A spin coater's flat belt is tightened by sliding its motor ±4 mm, and this part carries the motor under the drive plate, first sliding and then clamped. Measured from the motor's axis, the drive plate has a 72 × 78 mm opening with M5 threads at ±35 mm along the belt and ±50 mm across it; the motor stands up through the opening, shaft down, on a 60 mm square flange with a 50 mm spigot 3 mm long and four M5 clearance holes on a 70 mm circle, and its pulley's 30 mm hub comes up to 7 mm below the drive plate. A jack screw pushes from the spindle's side, 5.5 mm below the drive plate, the belt pulls back with 230 N, 23 mm below it, a guard leaves 60.5 mm to each side and 54 mm beyond the axis, and 40 are needed a year.

Sliding the motor needs a carrier larger than the opening it hangs under. This one is a flat plate of 96 × 118 × 8 mm, milled from 6061. It overlaps the 72 × 78 mm opening on all sides, yet leaves 1.5 mm to the guard at each side and 2 mm at the end when slid fully out.

Four slots, 5.5 mm wide, let the clamping screws stay in place while the plate moves 8 mm in all.

The 50 mm bore centres the motor's spigot and goes right through, since the pulley's hub rises 1 mm into it. The motor's screws come from above into M5 threads in the plate, so no nuts stand out toward the belt.

The 8 mm edge gives the jack screw a face to push on. The belt tilts the plate with 230 N × 0.023 m = 5.3 N m, which the four clamping screws take over a base of 70 × 100 mm.

The model, in OpenSCAD:

```openscad
// Motor plate.

$fn = 96;

CLEAR_M5 = 5.5;
MOTOR_CIRCLE = 70;
MOTOR_SPIGOT = 50;
MOTOR_PLATE_W = 96;
MOTOR_PLATE_L = 118;
MOTOR_PLATE_T = 8;
MOTOR_PLATE_R = 6;
MOTOR_SLOTS = [for (x = [-35, 35], y = [-50, 50]) [x, y]];

module rounded_rectangle(w, l, r) {
    offset(r = r)
        square([w - 2 * r, l - 2 * r], center = true);
}

module slot(centers, d) {
    hull()
        for (x = [-centers / 2, centers / 2])
            translate([x, 0])
                circle(d = d);
}

linear_extrude(height = MOTOR_PLATE_T)
    difference() {
        rounded_rectangle(MOTOR_PLATE_W, MOTOR_PLATE_L, MOTOR_PLATE_R);
        circle(r = MOTOR_SPIGOT / 2 + 0.01, $fn = 192);
        for (pos = MOTOR_SLOTS)
            translate(pos)
                slot(8, CLEAR_M5);  // to tension the belt
        for (a = [45:90:315])
            rotate(a)
                translate([MOTOR_CIRCLE / 2, 0])
                    circle(r = 2.5);  // M5
    }
```
